The cast elbow of a collaborative robot arm has a 62 mm hand hole, through which fitters reach the wires. This part closes it. The elbow's flat face is the datum: its outline is a rounded square, about 107 mm across the flats and 116 mm across the corners. Four M3 threads, 7 mm deep, lie on a 76 mm circle at 45° to the flats. A foam gasket with a 98 mm bore is glued round the rim of that face; it is 3 mm thick and seals when squeezed to 2 mm, no more. A thin plate, a rounded square 76.4 mm across and 1 mm thick, will later be stuck on top with acrylic tape, which seals the holes under it; it hides the screws, and must come off for service. People may lean on the elbow or bump into it, so no sharp edges. The arm is sealed to IP54, and 1,000 are made a year.

At 1,000 a year a mould pays, and ABS gives a finished white face. The shell has a 2.5 mm wall and follows the elbow's outline up to a rim rounded at 5.5 mm and a low crown, 12 mm above the elbow's face.

The gasket decides the fixing. The shell's edge ends 2 mm above the casting, and four screw bosses reach down to the metal. They stop the cover there, so the foam is always squeezed from 3 to 2 mm however hard the screws are turned. Each boss has 2.5 mm of plastic under the screw head.

The wells and bosses carry 1.5° of draft. They open into a recess 1.3 mm deep, where the plate covers them all, and also the 12 mm hole left in the middle where the sprue stood. A notch at one edge, 0.4 mm deeper, lets a blade lift the plate. The recess's rim stands up to 0.3 mm above the plate, and beside the notch it is a ridge only 0.5 mm wide. Left square, it would be a sharp edge where people lean, so it is rounded at 0.3 mm, along the notch too.

CAD program (build123d, mm):

```python
"""Elbow cover, as it sits on the elbow: the elbow's flat face is at z = 50, and z points out of it.

The lid is the thin plate taped on top. Many of the sizes below belong to the rest of the arm and don't shape this part.
"""

import functools
import math
from build123d import *

SHOULDER_HEIGHT = 147  # table to J2
UPPER_ARM = 427  # J2 to J3
FOREARM = 357  # J3 to J4
WRIST_OFFSET = 141  # J5 beside J1
WRIST_STEP = 116  # J4 to J6, along J5
TOOL_STEP = 105  # J5 to the tool face
SWING, LEAN, FOLD = 34, 4, 134.5
RUNNING_GAP = 0.5  # between a housing and the link that it turns
LEAD_IN = 0.5
BAND_THICK = 1.5
LIP = 1.5  # between a band's groove and the socket's face
CAP_WALL, CAP_HOLE = 2.5, 12
LID_RECESS = 1.3
PRY_NOTCH = (2, 6, 0.4)  # beside and under the elbow's lid, for a blade
RIM_ROUND = 0.3  # on the rim of recess and notch, which stands above the lid where people lean
WELL_D, WELL_BOSS, WELL_DRAFT = 6.4, 9.6, 1.5  # screw wells under that lid
POST_ANGLES = (45, 135, 225, 315)  # the cover's four screws
SEAL_WIDE, BEARING_WIDE, TUBE_BEARING_WIDE = 5, 7, 4
DISC_THICK = 3
DISC_FLOAT = 1
ENCODER_HIGH = 7
RING_GAP = 0.5
RING_WEB = 3
RING_THICK = 1.5
RING_LIP = 0.8  # the output's ring seats on the cable tube's end by a lip in its hub
CLEARANCE = {2.5: 2.9, 3: 3.4, 4: 4.5, 5: 5.5, 6: 6.6, 8: 9}


class Large:
    """J1, J2 and J3. The origin is where the joint's axis (z, toward the cap) meets the side port's axis (x)."""
    name = "Large"
    radius, front, port, top, band, wall = 59, 69.5, 77, 86, 9, 3.6
    rows = ((-front, radius, 2), (-40, 60.2, 2.06), (-10, 60.8, 2.15), (20, 60.4, 2.24), (50, 58.8, 2.3), (78, 55.6, 2.34))  # z, half width, fullness
    blend = (63, 67)  # the port runs out into the barrel this far above and below its axis
    seam = (13, 43, 65)  # height of the cap's seam at the back, in the middle and over the port
    cap_edge = 12  # between the cap's flank and its domed face
    hooks = ((45, 58.5, 48.5), (135, 60.5, 10))  # angle to each side, radius of the land in the housing, height of the catch
    lid, lid_fullness = 38.5, 3  # in the elbow's cover
    spigot, socket, rim_screws, root_screws, rim_screw = 100, 12, 12, 12, (4, 16)  # how links are joined under a band
    # strain wave unit, size 25, high-torque series
    gear_flange, gear_flange_t, gear_pcd, gear_body, gear_up, gear_down, gear_length = 107, 9, 98, 90, 21, 27.5, 55.5
    gear_bore, gear_shaft, output_d, output_pcd, input_d, input_pcd = 29, 35, 76, 66, 46, 40
    gear_screw, output_screw, hub_screw, web, seal = (4, 25), (5, 16), (3, 20), 8, 110
    # frameless motor 85 x 18
    stator, stack, winding, stator_rim, air_d, rotor_bore, rotor_step = 85, 18, 5.5, 2.2, 63, 51, -1
    carrier_flange, carrier_sleeve, carrier, window, window_r = 106, 95, 91, (16, 7), 37
    bearing, tube_bearing, tube_bore, wave = (30, 42), (25, 32), 22, (41.6, 35, 0.5, 2)
    brake, brake_high, brake_pcd, brake_screw, pilot = 66, 20, 59, (3, 30), 48
    post_pcd, post, board_d, board_hole, notch = 76, 30, 102, 28, (16, 8)
    press = 0.05  # the cable tube is this much over its bore
    # The gear's limits for mean and repeated torque; the motor gives 1.9 N m x 100 x 0.75. The 87 N m of the gear's name is for
    # 10,000 hours at 2000 rpm; with the arm level and 5 kg (125 N m) it lasts as long at a mean 670 rpm.
    rated, peak, speed = 140, 204, 180


class Wrist:
    """J4, J5 and J6, laid out in the same way."""
    name = "Wrist"
    radius, front, port, top, band, wall = 42.5, 62, 53.5, 83, 7.5, 3
    rows = ((-front, radius, 2), (-35, 42.8, 2), (-8, 42.85, 2), (20, 42.6, 2), (50, 42.2, 2), (top, 41.6, 2))
    blend = (49, 53)
    seam = (8, 38, 53)
    cap_edge, lid, lid_fullness = 7.5, 25, 2
    hooks = ((45, 40.2, 37.5), (135, 40.6, 7))
    spigot, socket, rim_screws, root_screws, rim_screw = 70, 10, 8, 16, (3, 12)  # the forearm's root bears the elbow's peak
    # strain wave unit, size 17, short series
    gear_flange, gear_flange_t, gear_pcd, gear_body, gear_up, gear_down, gear_length = 77, 7, 71, 64, 20, 20, 48
    gear_bore, gear_shaft, output_d, output_pcd, input_d, input_pcd = 19, 24, 54, 40, 32, 27
    gear_screw, output_screw, hub_screw, web, seal = (3, 20), (3, 12), (2.5, 16), 7, 80
    # frameless motor 60 x 10
    stator, stack, winding, stator_rim, air_d, rotor_bore, rotor_step = 60, 10, 4.5, 1.8, 43, 33, 1.5
    carrier_flange, carrier_sleeve, carrier, window, window_r = 77, 68, 65, (12, 5), 26
    bearing, tube_bearing, tube_bore, wave = (20, 32), (15, 21), 12, (31.6, 26.4, 0.4, 1.6)
    brake, brake_high, brake_pcd, brake_screw, pilot = 48, 15, 42.5, (2.5, 25), 36
    post_pcd, post, board_d, board_hole, notch = 57, 35, 75, 18, (14, 6)
    press = 0.04
    rated, peak, speed = 27, 37, 223  # the gear's limits; the motor gives 0.5 N m x 100 x 0.7


for J in (Large, Wrist):  # heights along the joint's axis, from the output to the cap
    J.output_z = -J.front - RUNNING_GAP
    J.seat_z = J.output_z + J.gear_up
    J.web_z = J.seat_z + J.web
    J.gear_end_z = J.seat_z + J.gear_down
    J.input_z = J.output_z - 1 + J.gear_length
    J.rotor_z = J.input_z + J.rotor_step
    J.stack_z = J.rotor_z + 2
    J.hub_z = J.input_z + J.hub_screw[1] - 4.5
    J.tube_bearing_z = J.hub_z - 3 - TUBE_BEARING_WIDE
    J.floor_z = J.stack_z + J.stack + J.winding + 1
    J.back_z = J.floor_z + BEARING_WIDE
    J.encoder_z = J.back_z + J.brake_high
    J.disc_z = J.encoder_z - 2.5 - DISC_THICK
    J.flats_z = J.disc_z - 3 - DISC_FLOAT
    J.motor_ring_z = J.encoder_z + RING_GAP
    J.output_ring_z = J.motor_ring_z + RING_WEB + RING_GAP
    J.track_z = J.output_ring_z + RING_THICK
    J.shaft_end_z, J.tube_end_z = J.output_ring_z - 1, J.encoder_z + ENCODER_HIGH + 2 - RING_LIP
    J.board_z = J.back_z + J.post
    J.output_head_z = J.output_z - J.socket + J.output_screw[0] + 0.5
    J.brake_seat, J.brake_flats = J.bearing[0] - 0.2, J.bearing[0] - 1.8
    J.tube, J.tube_tail = J.tube_bearing[0] + 1, J.tube_bearing[0] - 0.2
    J.seal_z, J.mouth, J.back_seat = -J.front + SEAL_WIDE + LEAD_IN, J.gear_flange + 1, J.carrier_flange + 1
    J.band_seat, J.lip, J.collar = J.radius - BAND_THICK, J.radius - 1, LIP + J.band
    J.rims = (J.root_screws, *[J.rim_screws] * 4)  # screws in each of the five sockets
    J.arm_bore = J.spigot - 4 * J.rim_screw[0] - 2  # the rim screws end short of it
    J.throat = J.spigot - 7  # cast opening behind a socket
    J.catches = [(side * angle, land, z) for angle, land, z in J.hooks for side in (1, -1)]
SHOULDER_STEP = Large.port - Large.output_z  # J1 to the upper arm's middle
ELBOW_STEP = SHOULDER_STEP + WRIST_STEP - WRIST_OFFSET  # the upper arm's middle back to the forearm's
BASE_HIGH = SHOULDER_HEIGHT + Large.output_z
Large.arm_wall, Wrist.arm_wall, ELBOW_WALL = 4.6, 3.9, 3.6  # upper arm, forearm and elbow bend
ELBOW_FACE = -ELBOW_STEP - Large.output_z
ELBOW_PORT, ELBOW_SEAM, ELBOW_TOP, ELBOW_EDGE = 75, 50, 62, 5.5
ELBOW_ROWS = ((-52, 59.1, 2), (-30, 59, 2.04), (-5, 58.4, 2.2), (20, 57, 2.42), (40, 55, 2.56), (58, 52, 2.62))
ELBOW_FOAM_SHUT = 2
FLANGE_HIGH = TOOL_STEP + Wrist.output_z
ALONG_X = Rot(0, 90, 0)
FLIP = Rot(180, 0, 0)
J1 = Pos(0, 0, SHOULDER_HEIGHT) * Rot(0, 0, -90 - SWING)
J2 = J1 * Pos(SHOULDER_STEP, 0, 0) * ALONG_X * Rot(0, 0, 180 + LEAN)
J3 = J2 * Pos(UPPER_ARM, 0, 0) * Rot(0, 0, 180)
ELBOW = J3 * Pos(0, 0, -ELBOW_STEP) * Rot(0, 0, 180 + FOLD) * FLIP
J4 = ELBOW * Pos(FOREARM, 0, 0) * Rot(0, 0, 180)
J5 = J4 * Pos(0, 0, -WRIST_STEP) * Rot(0, 0, LEAN + FOLD - 270) * Rot(0, -90, 0)
J6 = J5 * Pos(0, 0, -WRIST_STEP) * Rot(0, 0, -90) * Rot(0, -90, 0)
TOOL = Pos((J6 * Pos(0, 0, -TOOL_STEP)).position)
Large.places, Wrist.places = (J1, J2, J3), (J4, J5, J6)
Large.sockets = (Pos(0, 0, BASE_HIGH), *(at * Pos(Large.port, 0, 0) * ALONG_X for at in Large.places), ELBOW * Pos(0, 0, ELBOW_FACE) * FLIP)
Wrist.sockets = (ELBOW * Pos(ELBOW_PORT, 0, 0) * ALONG_X, *(at * Pos(Wrist.port, 0, 0) * ALONG_X for at in Wrist.places), TOOL * Pos(0, 0, FLANGE_HIGH))


def ring_of(pcd, angles, z=0):
    """Places on a bolt circle: so many evenly spaced, or at these angles."""
    angles = [360 * k / angles for k in range(angles)] if isinstance(angles, int) else angles
    return [Rot(0, 0, a) * Pos(pcd / 2, 0, z) for a in angles]


def squircle(z, half, fullness):
    """A level section between a circle (fullness 2) and a square."""
    turns = [math.radians(a) for a in range(0, 360, 15)]
    reach = [half / (abs(math.cos(t)) ** fullness + abs(math.sin(t)) ** fullness) ** (1 / fullness) for t in turns]
    points = [Vector(-r * math.cos(t), -r * math.sin(t), z) for r, t in zip(reach, turns)]
    return Face(Wire([Edge.make_spline(points, periodic=True, parameters=list(range(len(points) + 1)))]))


@functools.cache
def barrel(rows, wall=0):
    """A joint's barrel from its output end to the rim of its cap, or the room inside that wall."""
    with BuildPart() as body:
        loft([squircle(z, half - wall, fullness) for z, half, fullness in rows])
    return body.part


@functools.cache
def cover_skin(wall=0):
    """The elbow's barrel closed by a rounded rim and a low crown, or the room inside."""
    rim_z, half, fullness = ELBOW_ROWS[-1]
    with BuildPart() as skin:
        add(barrel(ELBOW_ROWS, wall))
        if wall:
            split(bisect_by=Plane.XY.offset(rim_z - wall), keep=Keep.BOTTOM)
        fillet(skin.faces().sort_by(Axis.Z)[-1].edges(), ELBOW_EDGE - wall)
        crown_z = ELBOW_TOP - (LID_RECESS + wall if wall else 0)
        loft([squircle(rim_z - wall, half - ELBOW_EDGE - 0.5, fullness), squircle(crown_z, Large.lid + 2, Large.lid_fullness)], ruled=True)
    return skin.part


def lid_outline(J, z, play=0):
    if J.lid_fullness == 2:
        return Face(Wire.make_circle(J.lid - play, Plane.XY.offset(z)))
    return squircle(z, J.lid - play, J.lid_fullness)


def cover_hollows():
    """The lid's recess and the screw wells under it."""
    floor = ELBOW_TOP - LID_RECESS
    with BuildPart() as hollows:
        extrude(lid_outline(Large, floor), amount=LID_RECESS + 1, dir=(0, 0, 1))
        with BuildSketch(Plane.XY.offset(floor - PRY_NOTCH[2])):
            with Locations((Large.lid - 0.5, 0)):
                RectangleRounded(2 * PRY_NOTCH[0], PRY_NOTCH[1], 1)
        extrude(amount=LID_RECESS + 1)
        with BuildSketch(Plane.XY.offset(ELBOW_SEAM + CAP_WALL)):
            with Locations(ring_of(Large.post_pcd, POST_ANGLES)):
                Circle(WELL_D / 2)
        extrude(amount=ELBOW_TOP - ELBOW_SEAM - CAP_WALL, taper=-WELL_DRAFT)
    return hollows.part


def over_elbow():
    return Solid.make_box(200, 200, 100, Plane((-100, -100, ELBOW_SEAM + ELBOW_FOAM_SHUT)))


Large.outputs = [Large.sockets[k] * Pos(0, 0, -Large.output_z) for k in (0, 1, 4)]
Wrist.outputs = [Wrist.sockets[k] * Pos(0, 0, -Wrist.output_z) for k in (2, 3, 4)]
drilled = True

with BuildPart() as part:
    add(cover_skin())
    add(cover_skin(CAP_WALL), mode=Mode.SUBTRACT)
    add(over_elbow(), mode=Mode.INTERSECT)
    with BuildSketch(Plane.XY.offset(ELBOW_SEAM)):
        with Locations(ring_of(Large.post_pcd, POST_ANGLES)):
            Circle(WELL_BOSS / 2)
    extrude(amount=ELBOW_TOP - LID_RECESS - 1 - ELBOW_SEAM, taper=-WELL_DRAFT)
    add(cover_hollows(), mode=Mode.SUBTRACT)
    with Locations(ring_of(Large.post_pcd, POST_ANGLES, ELBOW_TOP)):
        Hole(CLEARANCE[3] / 2, ELBOW_TOP - ELBOW_SEAM)
    if drilled:  # where the sprue stood
        with Locations((0, 0, ELBOW_TOP)):
            Hole(CAP_HOLE / 2, 2 * LID_RECESS + CAP_WALL)
    fillet(part.faces().sort_by(Axis.Z)[-1].inner_wires()[0].edges(), RIM_ROUND)

result = part.part
```
